A folding strut under a table leaf has three pivots, all alike. At each, two flat steel plates overlap.

- Both plates are 2.5 mm thick. One holds the pivot fast, and the other must turn on it freely for the life of the table, with 0.2 to 0.4 mm of end play.
- The turning plate has a 5 mm reamed hole, the fixed one a 4 mm hole.
- The worst pivot carries 110 N across its axis, from the strut's thrust, its spring and its stop together.
- At one pivot a spring passes 2.5 mm in front of the turning plate and must not rub.
- The pivot is fitted at the bench with hand tools and never taken apart. It works in dry rooms.

The works needs 2,400 a year.

Squeezing two plates under a plain rivet would leave the end play to the hammer. A shoulder sets it instead: 2.8 mm long against a 2.5 mm plate, it leaves 0.3 mm however hard the tail is struck. The shoulder is 4.9 mm across, for 0.1 mm of clearance in the hole.

The 4 mm neck fills the fixed plate, and its tail is peened over behind. That calls for a soft steel, C10C, turned from bar and zinc-plated. The neck is the weakest section. The 110 N acts 1.55 mm from the fixed plate, so bending is 170 N mm / 6.3 mm³ = 27 MPa.

The head is 8 mm wide, to keep the turning plate on, and 1.5 mm high, which leaves 1 mm under the spring.

The model, in FreeCAD:

```python
"""Rivet. A shoulder rivet, as set. The shoulder seats on one plate at z = 0, and the other turns on it with END_PLAY."""

import FreeCAD as App
import Part
from FreeCAD import Vector

SHEET = 2.5
RIVET, PIVOT, RIVET_HEAD, PIVOT_PLAY, END_PLAY = 4, 5, (8, 1.5), 0.1, 0.3
LAYER = SHEET + END_PLAY

r, high, shoulder = RIVET_HEAD[0] / 2, RIVET_HEAD[1], (PIVOT - PIVOT_PLAY) / 2

points = [Vector(x, 0, z) for x, z in [
    (0, -SHEET - high), (r - high, -SHEET - high), (r - 0.5, -SHEET), (RIVET / 2, -SHEET), (RIVET / 2, 0), (shoulder, 0),
    (shoulder, LAYER), (r, LAYER), (r, LAYER + high), (0, LAYER + high),
]]
profile = Part.Face(Part.makePolygon(points + points[:1]))

result = profile.revolve(Vector(0, 0, 0), Vector(0, 0, 1), 360)
Part.show(result)
```
